A servo turns the claw that locks a delivery robot's lid, and it needs a bracket under the robot's 3 mm top frame. The datum is the frame's underside, straight above the servo's shaft. The shaft lies 41 mm below it and points sideways to the claw. The servo's body is 20 x 40 mm and upright, with its middle 10 mm below the shaft; its flange has four plain 3.4 mm holes for M3 screws and nuts, 10 x 49 mm apart, and its mounting face is square to the shaft. The body reaches 23 mm behind this face. The frame has two 5 mm holes, 20 mm apart and 18 mm behind the same face, for M4 screws from above. The servo gives 2 N·m at most; a separate pin takes any pull on the lid. Make 80 a year, for a damp place.

Only the servo's torque reaches this bracket, and it acts in the plane of the upright leg, where even thin sheet is stiff. At the frame it becomes 2,000 / 20 = 100 N at each screw. A 2 mm angle of 5052, laser-cut and bent once, is enough.

The foot is 28 mm long and 36 mm wide. Its two 5.4 mm holes take clinched M4 nuts, because the screws come from above and nobody can hold a loose nut beside the servo once the bracket is up. The servo's own M3 nuts are tightened before that.

The leg hangs 84 mm down. A window of 21 x 41 mm lets the servo's body through, so the flange lies flat on the leg's outer face. The window's middle is 51 mm below the frame, which puts the shaft at 41.

That leaves 7.5 mm of sheet on each side of the window and 12.5 mm below it, room for the lower pair of the four 3.4 mm holes.

The part in FreeCAD (millimetres):

```python
"""Latch bracket, drawn upside down: z runs down from the frame's underside, and y runs back from the servo's mounting face."""

import FreeCAD as App
import Part
from FreeCAD import Vector

SIDES = (-1, 1)  # left, right
CORNERS = [(end, side) for end in (-1, 1) for side in SIDES]
CLEAR = {3: 3.4, 4: 4.5, 5: 5.5, 6: 6.6, 8: 9}  # ISO 273 medium
CLINCH = {4: (5.4, 7.9, 2), 5: (6.4, 8.7, 2), 6: (8.7, 11, 4)}  # hole, body, height
SHEET = 2
FRAME_Z = 681
LATCH_Z = 640
SERVO_DROP = 10
SERVO_HOLES = (10, 49)
SERVO_Z = FRAME_Z - LATCH_Z + SERVO_DROP
LATCH_BRACKET = (36, 28, 84)
BRACKET_HOLES = [(side * 10, 18) for side in SIDES]


def pattern(length, width):
    return sorted({(i * length / 2, k * width / 2) for i, k in CORNERS})


def bent(thickness, start, bend, end):
    """The section of a bent sheet whose outer face runs anticlockwise through the corners."""
    m = Vector(1, 0, 0).cross((bend - start).normalize())
    n = Vector(1, 0, 0).cross((end - bend).normalize())
    middle = (m + n).normalize()
    centre = bend + (m + n) * (2 * thickness / (1 + m.dot(n)))
    outer = [centre - d * (2 * thickness) for d in (m, middle, n)]
    inner = [centre - d * thickness for d in (m, middle, n)]
    inner_start = start + m * thickness
    inner_end = end + n * thickness
    section = [
        Part.LineSegment(start, outer[0]),
        Part.Arc(*outer),
        Part.LineSegment(outer[2], end),
        Part.LineSegment(end, inner_end),
        Part.LineSegment(inner_end, inner[2]),
        Part.Arc(*inner[::-1]),
        Part.LineSegment(inner[0], inner_start),
        Part.LineSegment(inner_start, start),
    ]
    return Part.Face(Part.Wire([curve.toShape() for curve in section]))


def bracket_section(foot, height):
    return [Vector(0, 0, height), Vector(0, 0, 0), Vector(0, foot, 0)]


def angle_bracket(width, foot, height):
    section = bent(SHEET, *bracket_section(foot, height))
    bracket = section.translated(Vector(-width / 2, 0, 0)).extrude(Vector(width, 0, 0))
    holes = [Part.makeCylinder(CLINCH[4][0] / 2, SHEET + 2, Vector(x, y, -1)) for x, y in BRACKET_HOLES]
    return bracket.cut(holes)


def servo_holes():
    return [Vector(x, 0, SERVO_Z + z) for x, z in pattern(*SERVO_HOLES)]


drilled = True

bracket = angle_bracket(*LATCH_BRACKET)
window = Part.makeBox(21, SHEET, 41, Vector(-21 / 2, 0, SERVO_Z - 41 / 2))
window = window.makeFillet(1, [e for e in window.Edges if abs(e.Length - SHEET) < 1e-6])
bracket = bracket.cut(window)
if drilled:
    bracket = bracket.cut([Part.makeCylinder(CLEAR[3] / 2, SHEET, p, Vector(0, 1, 0)) for p in servo_holes()])

result = bracket
Part.show(result)
```
